Job: take up the play in a gauge's gear train by always pulling the pointer spindle the same way. A few tenths of a newton millimetre will do, because the pointer is balanced. The spindle turns from 32° below zero to 281° above it, and the pull must never vanish.

The inner end is soldered into a 0.6 mm radial hole in a 6 mm collet on the spindle. The outer end is soldered into a slit in a fixed post, level with that hole. The slit is 0.6 mm high, and its flat floor lies on a line passing 7.5 mm from the spindle's axis. The post is 15.1 mm along that line from the point nearest the axis. Seen from the dial, the post lies clockwise from that point, and the spindle turns clockwise as the reading rises. Keep within 13 mm of the axis apart from the end that reaches the post. Salt air and vibration; 10,000 a year.

A flat spiral of phosphor bronze ribbon, 0.15 x 0.5 mm, suits a soft pull over nearly a full turn. The ribbon's diagonal is 0.52 mm, so it enters the 0.6 mm hole, and its width fits the slit.

Twelve half-turns with radii from 3.4 to 7.25 mm give about 200 mm of coil. The rate is 110,000 x 0.00014 / 200 = 0.077 N mm per radian. Seen from the dial, the coil runs outwards clockwise, so a rising reading opens it, and it must be preloaded by opening too. Wound tighter instead, it would lose its pull 120° above zero. Opened 120° at zero, it pulls with 0.16 N mm and still has 88° left at the low end. At the top it is opened 401°, for 0.54 N mm and a bending stress near 290 MPa.

Each half-turn grows by 0.35 mm, which leaves 0.55 mm between free coils. The inner end turns into a 1.4 mm hook for the hole. The outer end runs straight for 17 mm, along the slit's floor and past the post's centre, for a good solder lap. The ribbon is coiled, then heat-set.

The part in FreeCAD (millimetres):

```python
"""Hairspring, drawn with +Z pointing away from the dial. The origin is on the spindle's axis, level with the collet's hole."""

import FreeCAD as App
import Part
from FreeCAD import Vector
from math import asin, cos, degrees, radians, sin, sqrt


def polar(r, angle):
    return Vector(r * cos(radians(angle)), r * sin(radians(angle)), 0)


LOW, HIGH, SWEEP = -1, 24, 270
PER_UNIT = SWEEP / (HIGH - LOW)
MODULE = 0.3
PINION_TEETH, WHEEL_TEETH, SECTOR_TEETH = 12, 132, 16
RATIO = WHEEL_TEETH / PINION_TEETH
ARBOR_ANGLE, FAN = -45, 180 * SECTOR_TEETH / WHEEL_TEETH
ARBOR = polar(MODULE * (PINION_TEETH + WHEEL_TEETH) / 2, ARBOR_ANGLE)
OVERRUN = 2  # kgf/cm2 of free travel beyond each end of the scale
SWING = (SWEEP / 2 + OVERRUN * PER_UNIT) / RATIO  # each way from mid scale to the stops
PILLAR_D = 6
PILLAR_REACH = 14
STOP_ANGLE = FAN + SWING + degrees(asin(PILLAR_D / 2 / PILLAR_REACH))
PILLARS = [ARBOR + polar(PILLAR_REACH, ARBOR_ANGLE + 180 + side * STOP_ANGLE) for side in (-1, 1)]  # they stop the sector
RIBBON_T, RIBBON_W = 0.15, 0.5
HALF_TURNS = 12
COIL_STEP = 0.35
HOOK_L = 1.4
HOOK_R = 0.4
COLLET_D = 6
ANCHOR_DEPTH = 1.2
ANCHOR_LAP = 2
ANCHOR_OFFSET = PILLAR_D / 2 - ANCHOR_DEPTH + RIBBON_T / 2
COIL_RADII = [COLLET_D / 2 + HOOK_R + k * COIL_STEP for k in range(HALF_TURNS)]
COIL_END = COIL_RADII[-1] + COIL_STEP
SPRING_LEG = sqrt(PILLARS[0].Length ** 2 - (COIL_END - ANCHOR_OFFSET) ** 2) + ANCHOR_LAP

Z = Vector(0, 0, 1)
inner_end = COLLET_D / 2 - HOOK_L
outer_end = HOOK_R + SPRING_LEG
half = RIBBON_T / 2


def ribbon_side(d):
    """Edges of the ribbon's side at d from its middle, from the collet outwards."""
    side = [
        Part.makeLine(Vector(inner_end, -d, 0), Vector(COLLET_D / 2, -d, 0)),
        Part.makeCircle(HOOK_R + d, Vector(COLLET_D / 2, HOOK_R, 0), Z, 270, 360),
    ]
    for k, r in enumerate(COIL_RADII):
        # the half turns swap between two centres, one step apart
        center = Vector(k % 2 * COIL_STEP, HOOK_R, 0)
        start = k % 2 * 180
        side.append(Part.makeCircle(r + d, center, Z, start, start + 180))
    side.append(Part.makeLine(Vector(COIL_END + d, HOOK_R, 0), Vector(COIL_END + d, outer_end, 0)))
    return side


# Outline of the ribbon seen from above: out along one side, back along the other
outer_cap = Part.makeLine(Vector(COIL_END + half, outer_end, 0), Vector(COIL_END - half, outer_end, 0))
inner_cap = Part.makeLine(Vector(inner_end, half, 0), Vector(inner_end, -half, 0))
outline = Part.Wire(ribbon_side(half) + [outer_cap] + ribbon_side(-half)[::-1] + [inner_cap])
spring = Part.Face(outline).extrude(Vector(0, 0, RIBBON_W))

result = spring.translated(Vector(0, 0, -RIBBON_W / 2))
Part.show(result)
```
